- Job: the core of one flat resistor element, hung upright between two level rods.
- Datum: midway between the rods. Each wears a 16 mm sleeve, at 130 mm left and right.
- Clamping: 30 mm washers and 22 mm tubes squeeze the part at both rods with 5 kN.
- It must come out alone once the squeeze is slack, with the rods in place, yet hang safely until lifted.
- Ceramic saddles sit on its top and bottom edges, 49 mm from the datum. Each row is 215.5 mm long and must not slide off. Their slots are 2.4 mm wide and 9 mm deep.
- Wire round the saddles presses the two rows together with about 4.5 kN.
- Cooling air should pass through it.
- A terminal strip stands 141 mm to the right, from 32 to 62 mm below the datum.
- Wire nearby reaches 315 °C.
- 20,000 a year.

The saddles' slots call for sheet of about 2 mm. At 20,000 a year a compound die pays, so outline and windows are stamped from DC01 in one stroke, then zinc plated.

The two ears differ so that the part can leave alone. The right ear has a 17 mm slot open below and hangs on its sleeve, with 28.5 mm of metal above. The left ear has a 17 mm slot open to the side. Lift the right, then draw the plate off the left. The hook ends 11 mm below the datum, well above the terminal strip.

Each saddle row lies in a notch 218 mm long, between shoulders 3 mm high.

Three windows, 48 × 60 mm, let air through. The 15 mm webs between them take the wire's squeeze: each carries about 1.3 kN on 30 mm², or 43 MPa. The strips above and below the windows are 19 mm deep.

The part in CadQuery (millimetres):

```python
"""Plate."""

import cadquery as cq

SHEET, CORNER_R = 2, 2                                    # thickness, and the radius of plain corners
ROD_X = 130
SLEEVE_D = 16
BORE = SLEEVE_D + 1                                       # of what sits on the sleeve
HOOK_X, HOOK_Y, FORK_X, EAR_Y, SHOULDER_X, SHOULDER_Y = 150, 11, 144, 17, 115, 52
SEAT_X, SEAT_Y, NOTCH_R = 109, 49, 1                      # the notch that takes a row of saddles
WINDOWS, WINDOW_PITCH, WINDOW_L, WINDOW_W, WINDOW_R = 3, 63, 48, 60, 4


def plate_outline():
    """Corners (x, y, radius). The right ear hangs on its rod and the left one forks round it, so one element can be swung up and drawn off alone."""
    gap, round_ = BORE / 2, SLEEVE_D / 2
    shoulder = [(SEAT_X, SEAT_Y, NOTCH_R), (SEAT_X, SHOULDER_Y, NOTCH_R), (SHOULDER_X, SHOULDER_Y, CORNER_R)]
    hook = [(ROD_X - gap, -HOOK_Y, CORNER_R), (ROD_X - gap, gap, round_), (ROD_X + gap, gap, round_),
            (ROD_X + gap, -HOOK_Y, CORNER_R), (HOOK_X, -HOOK_Y, CORNER_R), (HOOK_X, EAR_Y, CORNER_R)]
    fork = [(FORK_X, EAR_Y, CORNER_R), (FORK_X, gap, CORNER_R), (ROD_X - gap, gap, round_)]
    left = [(-x, y, r) for x, y, r in shoulder + fork]
    return [(x, -y, r) for x, y, r in shoulder] + hook + shoulder[::-1] + left + [(x, -y, r) for x, y, r in left[::-1]]


base = cq.Workplane("XY", origin=(0, 0, -SHEET / 2))

plate = base.polyline([(x, y) for x, y, _ in plate_outline()]).close().extrude(SHEET)
for x, y, r in plate_outline():
    plate = plate.edges(cq.selectors.NearestToPointSelector((x, y, 0))).fillet(r)

windows = (
    base.rarray(WINDOW_PITCH, 1, WINDOWS, 1)
    .rect(WINDOW_L, WINDOW_W)
    .extrude(SHEET)
    .edges("|Z")
    .fillet(WINDOW_R)
)

result = plate.cut(windows)
```
